Design the cap that joins a satellite receiver to the top of a drone's mast.

- Mast: plain 4 mm rod, upright. Its top end is 4 mm below the receiver's seat.
- Receiver: 68 mm across, 15 mm high, about 52 g, flat underneath. It is stuck on with a 20 x 20 mm pad of foam tape, which needs full support.
- It must sit level and keep its heading, as it holds the compass.
- Shaking to 3 g gives 1.5 N sideways, about 8 mm above the seat.
- Every gram here makes the mast sway more.
- No magnetic material.
- Three a year, used outdoors in dry weather.

The tape pad sets the seat: its diagonal is 28.3 mm, so a 30 mm disc supports all of it. The disc is 2.5 mm thick.

Below it a slim stem, 8.6 to 10 mm across, takes the rod in a 4.2 mm bore 20 mm deep. Five diameters of engagement keep the receiver level, and epoxy in the 0.2 mm of play fixes its heading. Four small fins stiffen the stem toward the disc. With only 1.5 N to carry there is no call for more material, and the mast sways less without it.

PETG is light and non-magnetic. The head is printed upside down on the seat, which gives the tape a flat face and lets the stem rise with nothing overhanging.

CAD program (CadQuery, mm):

```python
"""Mast head, upright. Z = 0 is the stem's lower end, where the mast enters; the receiver's seat is at Z = 24."""

import cadquery as cq

BORE_PLAY = 0.2
LEAD_IN = 0.5
MAST_D = 4
HEAD_H = 24
HEAD_D = 30

head = (
    cq.Workplane("XZ")
    .polyline([(0, 0), (4.3, 0), (5, HEAD_H - 3), (HEAD_D / 2, HEAD_H - 2.5), (HEAD_D / 2, HEAD_H), (0, HEAD_H)])
    .close()
    .revolve(360, (0, 0, 0), (0, 1, 0))
)
for plane in ("XZ", "YZ"):
    head = head.union(
        cq.Workplane(plane)
        .polyline([(-4.5, 1), (4.5, 1), (7.5, HEAD_H - 2), (-7.5, HEAD_H - 2)])
        .close()
        .extrude(0.9, both=True)
    )

# A hole with a lead-in at its mouth.
head = head.faces("<Z").workplane(origin=(0, 0, 0)).hole(MAST_D + BORE_PLAY, HEAD_H - 4)
head = head.faces("<Z").edges(cq.selectors.RadiusNthSelector(0)).chamfer(LEAD_IN)

result = head
```
